Needed, 50 times a year: the rear closure of a dry 90 mm tube on an underwater vehicle, through which all its connectors pass. The datum is the tube's end face on its axis, x across, y up. The tube has a sealing bore of 84 mm, 17 deep, and four M5 tie rods run along it on a radius of 51.5 mm at 30°, 150°, 210° and 330°. Bulkhead fittings with 10 mm of thread and wires behind them go on a radius of 30: M14 × 1 at 31° and −35° on both sides, M12 × 1 at the top, M10 × 1 at the bottom. Two M8 × 1 fittings sit at x ±8.5. Inside, an equipment tray is held by M3 screws at (±36, 3) and an earth wire by M3 at (17.5, 32.5); outside, a zinc anode by M4 at (37.5, −1). Sea water presses with 31 bar, 17 kN in all.

The spigot carries the seals, so I turn it from 6061-T6 and mill the rest. It is 83.9 mm in diameter and 16 long, with two grooves that squeeze a 2 mm cord by 22% in the 84 bore.

A recess of 66 mm makes room for wires and leaves a floor 13 mm thick. The scallops below cut into its rim, so I count it as a plain plate out to where it rests on the tube's end face, at a radius of about 43.5. It then sees 1.24 × 3.07 × (43.5/13)² = 43 MPa; the ports raise that locally, but there is ample margin to yield. The floor also holds the fittings' full 10 mm of thread.

An M14 hole on radius 30 reaches out to 37, past the recess's edge at 33. So I scallop the recess 15 mm wide behind each fitting on that ring. That still leaves 2.9 mm to the floor of the seal grooves. The rim left between the scallops takes the tray and earth threads. Outside, a 12 mm flange of 91 mm has four lobes of 7.5 mm radius for the rods.

CAD program (FreeCAD, mm):

```python
"""Stern cap."""

import math
import FreeCAD as App
import Part
from FreeCAD import Vector

SIDES = (1, -1)  # toward +x and -x
PITCH = {2: 0.4, 2.5: 0.45, 3: 0.5, 4: 0.7, 5: 0.8, 6: 1.0, 12: 1.75}
CLEAR = {2: 2.4, 2.2: 2.6, 2.5: 2.9, 2.9: 3.4, 3: 3.4, 4: 4.5, 5: 5.5, 6: 6.6, 12: 13.5}
GLAND = {1.5: (2.0, 1.15), 2: (2.65, 1.55)}  # O-ring cord: width of its groove, and depth from the sealing bore
SPIGOT_D, SPIGOT_L, SPIGOT_GROOVES = 83.9, 16, (3.5, 9)
ROD_R = 51.5
ROD_ANGLES = (30, 150, 210, 330)
LOBE_R = 7.5
CAP_D, CAP_T, CAP_RECESS_D, CAP_RECESS_L = 91, 12, 66, 15
PORT_R, PORT_ANGLES = 30, {"thrusters": 31, "pod": -35}  # degrees from the x axis, on both sides; the M12 tether socket sits on top, the M10 auxiliary socket below
SERVICE_Y = 8.5
SCALLOP_D = 15
PORT_D = 8
POWER_PORT_D = 14
TETHER_SOCKET = (12, 15, 14, 26)
AUX_SOCKET = (10, 13, 12, 24)
ANODE_SPOT = (37.5, -1)
SPIGOT_TAP = 8
CAP_EARTH = (17.5, 32.5)
TAB_SCREW = (36, 3)


def polar(r, angle):
    return r * math.cos(math.radians(angle)), r * math.sin(math.radians(angle))


def turned(profile):
    """A round piece, from the corners (r, z) of its half section."""
    points = [Vector(0, r, z) for r, z in profile]
    section = Part.Face(Part.makePolygon(points + points[:1]))
    return section.revolve(Vector(0, 0, 0), Vector(0, 0, 1), 360)


def bore(shape, spots, z, d, depth, way=1):
    """Round holes into a face across z that looks up (way 1) or down (way -1)."""
    for x, y in spots:
        shape = shape.cut(Part.makeCylinder(d / 2, depth, Vector(x, y, z), Vector(0, 0, -way)))
    return shape


def tapped(shape, spots, z, d, depth, way=1, pitch=None):
    """Blind threads, drilled three pitches deeper."""
    pitch = pitch or PITCH[d]
    shape = bore(shape, spots, z, d, depth, way)
    return bore(shape, spots, z, d - pitch, depth + 3 * pitch, way)


def spigot(d, length, grooves, cord):
    """Corners of a spigot below z = 0 with its O-ring grooves, from the tip up."""
    r, (width, depth) = d / 2, GLAND[cord]
    floor = r + 0.05 - depth
    corners = [(r - 0.8, -length), (r, -length + 0.8)]
    for z in reversed(grooves):
        corners += [(r, -z - width), (floor, -z - width), (floor, -z), (r, -z)]
    return corners + [(r, 0)]


ROD_SPOTS = [polar(ROD_R, a) for a in ROD_ANGLES]
PORT_SPOTS = {use: [(s * x, y) for s in SIDES] for use, angle in PORT_ANGLES.items() for x, y in [polar(PORT_R, angle)]}
SOCKET_PORTS = {AUX_SOCKET[0]: [(0, -PORT_R)], TETHER_SOCKET[0]: [(0, PORT_R)], POWER_PORT_D: PORT_SPOTS["thrusters"] + PORT_SPOTS["pod"]}
SOCKET_SPOTS = [spot for spots in SOCKET_PORTS.values() for spot in spots]
CAP_PORTS = {PORT_D: [(s * SERVICE_Y, 0) for s in SIDES], **SOCKET_PORTS}
TAB_SPOTS = [(s * TAB_SCREW[0], TAB_SCREW[1]) for s in SIDES]
HULL_SPIGOT = spigot(SPIGOT_D, SPIGOT_L, SPIGOT_GROOVES, 2)
CAP_RECESS = [(0, CAP_RECESS_L - SPIGOT_L), (CAP_RECESS_D / 2, CAP_RECESS_L - SPIGOT_L), (CAP_RECESS_D / 2, -SPIGOT_L)]


def cap_outline():
    """A disc with a lobe at each rod, filleted where they meet."""
    r, blend = CAP_D / 2, 5.5
    # centre of the fillet beside a lobe that points along x
    v = LOBE_R + blend
    u = math.sqrt((r + blend) ** 2 - v ** 2)
    half = math.degrees(math.atan2(v, u))
    # the fillet runs from the disc to the flank of the lobe
    middle = (180 + half + 270) / 2
    dx, dy = polar(blend, middle)

    edges = []
    for angle, following in zip(ROD_ANGLES, ROD_ANGLES[1:] + (ROD_ANGLES[0] + 360,)):
        turn = App.Rotation(Vector(0, 0, 1), angle)

        def at(x, y):
            return turn.multVec(Vector(x, y, 0))

        foot_1, foot_2 = Vector(*polar(r, angle - half), 0), Vector(*polar(r, angle + half), 0)
        next_foot = Vector(*polar(r, following - half), 0)
        between = Vector(*polar(r, (angle + following) / 2), 0)
        edges += [
            Part.Arc(foot_1, at(u + dx, -v - dy), at(u, -LOBE_R)).toShape(),
            Part.LineSegment(at(u, -LOBE_R), at(ROD_R, -LOBE_R)).toShape(),
            Part.Arc(at(ROD_R, -LOBE_R), at(ROD_R + LOBE_R, 0), at(ROD_R, LOBE_R)).toShape(),
            Part.LineSegment(at(ROD_R, LOBE_R), at(u, LOBE_R)).toShape(),
            Part.Arc(at(u, LOBE_R), at(u + dx, v + dy), foot_2).toShape(),
            Part.Arc(foot_2, between, next_foot).toShape(),
        ]
    return Part.Face(Part.Wire(edges))


cap = cap_outline().extrude(Vector(0, 0, CAP_T))
cap = cap.fuse(turned([(0, 0), *CAP_RECESS, *HULL_SPIGOT])).removeSplitter()
cap = bore(cap, ROD_SPOTS, CAP_T, CLEAR[5], CAP_T)
cap = bore(cap, SOCKET_SPOTS, -SPIGOT_L, SCALLOP_D, CAP_RECESS_L, -1)
for d, spots in CAP_PORTS.items():  # M8, M10, M12 and M14 x 1 bulkhead fittings
    cap = bore(cap, spots, CAP_T, d, CAP_T + SPIGOT_L)
cap = tapped(cap, [ANODE_SPOT], CAP_T, 4, SPIGOT_TAP)
cap = tapped(cap, [*TAB_SPOTS, CAP_EARTH], -SPIGOT_L, 3, SPIGOT_TAP, -1)

result = cap.removeSplitter()
Part.show(result)
```
